The output shaft of a waterproof steering servo rests on a bearing of 4.86 mm bore, open 4.38 mm deep; heights are from its top face. A wheel edge passes 2.66 mm from the axis at -1.3 to -0.4 mm. A bush of 6.01 mm bore stands at 9.8 to 11.9 mm, under a 7.8 mm gland for an O-ring of 1.2 mm cord. The driver, 8.9 mm away, has 9 teeth of module 0.5, shift 0.24, from 1.77 to 6.52 mm, joined at its top to a wheel of 5.75 mm radius. The step is 2.9:1. A 2.5 mm sensor shaft, flatted to 1.8 mm, reaches 5.1 mm and must follow without side load. Arms need a 25-tooth, 5.9 mm spline ending at 17.4 mm and a 2.6 mm screw. Fixed ribs at 6.5 to 10 mm, from a radius of 5.4 mm out to the case wall at 7.15 mm, stop it at 95 degrees each way from the side opposite the driver. Stall is 0.74 N m; 100,000 a year.

Stall puts 112 N on the teeth. At module 0.5 and a 4.35 mm face that is about 107 MPa, over acetal's 90, so the part is PA6-GF30. Injection moulding makes wheel, shaft, spline and stop lug in one piece.

The wheel has 26 teeth. It is cored from above, which leaves a 1.8 mm web at the bottom, by the free end of the driving pinion, so that the load spreads across the face.

The spigot is 4.77 mm, which clears the passing wheel by 0.27 mm. The shaft is 5.9 mm through bush and seal. The mould parts at the top of the teeth, so no line crosses the seal's land.

The sensor's shaft has clearance along its length and is gripped only over its last 2.7 mm, where two crush ribs press on the flat. The arm screw's hole is blind, with 3 mm of solid plastic below it, so water cannot pass. The lug reaches a radius of 6.7 mm.

The part in CadQuery (millimetres):

```python
"""Output gear. z = 0 is the end of its spigot, 3.88 below the bearing's top face; +x points away from the driver.
Heights named _Z or _TOP count from the base of the servo's case, 19.88 below that face.
The hub rests on the lower bearing, and the bush keeps the lug down.
Its web lies at the free end of the driving pinion, so that the teeth bear evenly across their width."""

from math import acos, cos, degrees, hypot, pi, radians, sin, sqrt, tan
import cadquery as cq

DRAFT = 0.5
LEAD_IN = 0.2
ENTRY = 0.3
PRESSURE_ANGLE, THINNING = 20, 0.02
WHEEL_OUT = (0.5, 26, 0.05, 0.85, 1.15)
END_GAP = 0.18
ROW_GAP = 0.4
G1_Z = 18.55
G1_WHEEL = 0.9
G2_Z = G1_Z + G1_WHEEL + ROW_GAP
G2_WHEEL = 1.4
G3_Z = G2_Z + G2_WHEEL + ROW_GAP
OUT_FACE = 4.35
SPLINE_D, SPLINE_ROOT, SPLINE_TEETH, SPLINE_L, SHAFT_TOP = 5.9, 5.4, 25, 3.3, 37.3  # 25T servo spline
HORN_PILOT_D, HORN_PILOT_DEPTH = 2.2, 9  # for a 2.6 thread-forming horn screw
OUT_Z, OUT_HUB_Z, OUT_HUB_D, OUT_RIM_R, OUT_WEB = 16, 19.9, 6.8, 4.7, 1.8
JOURNAL_D = 4.77
BUSH_Z = 29.7
LUG_Z = G3_Z + OUT_FACE
LUG_W = 2.6
LUG_R = 6.7
POT_SHAFT_D = 2.5
POT_FLAT = 1.8
POT_SHAFT_TOP, POT_GRIP_Z, POT_WAY_D, POT_PRESS = 25, 22.3, 2.65, 0.02  # the output gear grips only the shaft's end, and so puts no side load on it
CRUSH_R, CRUSH_H, CRUSH_PITCH = 0.25, 0.1, 1.4  # two ribs in the output gear's socket press on the shaft's flat
HORN_ANGLE = -111


def level(z):
    return cq.Workplane("XY", origin=(0, 0, z))


def lean(height, angle=DRAFT):
    return height * tan(radians(angle))


def point(r, angle):
    return (r * cos(radians(angle)), r * sin(radians(angle)))


def tip_radius(gear):
    module, count, shift, addendum, _ = gear
    return module * (count / 2 + shift + addendum)


def teeth(z, gear, tooth_at):
    """Involute teeth with fully rounded roots; a tooth faces the angle given."""
    module, count, shift, _, dedendum = gear
    pressure, step = radians(PRESSURE_ANGLE), 360 / count
    base, tip, root = module * count / 2 * cos(pressure), tip_radius(gear), module * (count / 2 + shift - dedendum)
    involute = lambda angle: tan(angle) - angle
    half = lambda r: degrees((pi / 2 + 2 * shift * tan(pressure) - THINNING) / count + involute(pressure) - involute(acos(min(base / r, 1))))
    blend = 0  # the root's round is tangent to both flanks
    for _ in range(10):
        blend = base * radians(step / 2 - half(root + blend))
    foot = hypot(base, sqrt((root + blend) ** 2 - base**2) - blend)
    radii = [foot + (tip - foot) * share for share in (0, 0.15, 0.4, 0.7, 1)]
    outline = level(z).moveTo(*point(foot, tooth_at - half(foot)))
    for mid in (tooth_at + k * step for k in range(count)):
        outline = (
            outline.spline([point(r, mid - half(r)) for r in radii[1:]], includeCurrent=True)
            .lineTo(*point(tip, mid + half(tip)))
            .spline([point(r, mid + half(r)) for r in reversed(radii[:-1])], includeCurrent=True)
            .threePointArc(point(root, mid + step / 2), point(foot, mid + step - half(foot)))
        )
    return outline.close()


def spline_outline(z, turn=0):
    """The 25T servo spline with a tooth at turn."""
    step, tip = 360 / SPLINE_TEETH, SPLINE_D - 0.02
    half = lambda d: 0.1 + 0.32 * (tip - d) / (tip - SPLINE_ROOT)  # a tooth's half width, in pitches
    tooth = ((tip, -half(tip)), (tip, half(tip)), (SPLINE_ROOT, half(SPLINE_ROOT)), (SPLINE_ROOT, 1 - half(SPLINE_ROOT)))
    corners = [point(d / 2, turn + (k + share) * step) for k in range(SPLINE_TEETH) for d, share in tooth]
    return level(z).polyline(corners).close()


def flatted_outline(z, less=0):
    r, flat = (POT_SHAFT_D - less) / 2, POT_FLAT - POT_SHAFT_D / 2
    y = sqrt(r**2 - flat**2)
    return level(z).moveTo(flat, y).threePointArc((-r, 0), (flat, -y)).close()


hub, web, face, top = OUT_HUB_Z - OUT_Z, G3_Z - OUT_Z, LUG_Z - OUT_Z, SHAFT_TOP - OUT_Z
lug, way, socket = BUSH_Z - END_GAP - LUG_Z, POT_GRIP_Z - OUT_Z, POT_SHAFT_TOP + ENTRY - POT_GRIP_Z

# cored between hub and rim, except under the lug
core_outline = (
    cq.Sketch()
    .circle(OUT_RIM_R)
    .circle(OUT_HUB_D / 2, mode="s")
    .push([(LUG_R / 2, 0)])
    .rect(LUG_R, LUG_W, mode="s")
)
coring = (
    cq.Workplane(cq.Plane(origin=(0, 0, face), xDir=(1, 0, 0), normal=(0, 0, -1)))
    .placeSketch(core_outline)
    .extrude(OUT_FACE - OUT_WEB, taper=DRAFT)
)

# spigot, hub, journal and seal land
shaft = (
    cq.Workplane("XZ")
    .polyline([
        (0, 0),
        (JOURNAL_D / 2 - ENTRY, 0),
        (JOURNAL_D / 2, ENTRY),
        (JOURNAL_D / 2, hub),
        (OUT_HUB_D / 2, hub),
        (OUT_HUB_D / 2 + lean(web - hub), web),
        (SPLINE_D / 2 + lean(lug), web),
        (SPLINE_D / 2 + lean(lug), face),
        (SPLINE_D / 2, face + lug),
        (SPLINE_D / 2, top - SPLINE_L),
        (0, top - SPLINE_L),
    ])
    .close()
    .revolve(360, (0, 0), (0, 1))
)

# stop lug
lug_x = sqrt(LUG_R**2 - (LUG_W / 2) ** 2)
stop_lug = (
    level(face)
    .moveTo(0, -LUG_W / 2)
    .lineTo(lug_x, -LUG_W / 2)
    .threePointArc((LUG_R, 0), (lug_x, LUG_W / 2))
    .lineTo(0, LUG_W / 2)
    .close()
    .extrude(lug, taper=DRAFT)
)

# lead-in for the horn and the shaft ring
lead_in = (
    cq.Workplane("XZ")
    .polyline([(SPLINE_ROOT / 2 - 0.05, top), (SPLINE_D, top), (SPLINE_D, top - 0.05 - SPLINE_D + SPLINE_ROOT / 2)])
    .close()
    .revolve(360, (0, 0), (0, 1))
)

pilot = cq.Solid.makeCone(
    HORN_PILOT_D / 2 - lean(HORN_PILOT_DEPTH), HORN_PILOT_D / 2, HORN_PILOT_DEPTH, cq.Vector(0, 0, top - HORN_PILOT_DEPTH)
)
pilot_entry = cq.Solid.makeCone(
    HORN_PILOT_D / 2 - LEAD_IN, HORN_PILOT_D / 2 + LEAD_IN, 2 * LEAD_IN, cq.Vector(0, 0, top - 2 * LEAD_IN)
)
pot_way = cq.Solid.makeCone(POT_WAY_D / 2 + lean(way), POT_WAY_D / 2, way)
ribs = (
    level(way)
    .center(POT_FLAT - POT_SHAFT_D / 2 + CRUSH_R - CRUSH_H, 0)
    .rarray(1, CRUSH_PITCH, 1, 2)
    .circle(CRUSH_R)
    .extrude(socket)
)

result = (
    teeth(web, WHEEL_OUT, tooth_at=180)
    .extrude(OUT_FACE)
    .cut(coring)
    .union(shaft)
    .union(stop_lug)
    .union(spline_outline(top - SPLINE_L, turn=HORN_ANGLE).extrude(SPLINE_L))
    .cut(lead_in)
    .cut(pilot)
    .cut(pilot_entry)
    .cut(pot_way)
    .cut(flatted_outline(way, POT_PRESS).extrude(socket))
    .union(ribs)
)
```
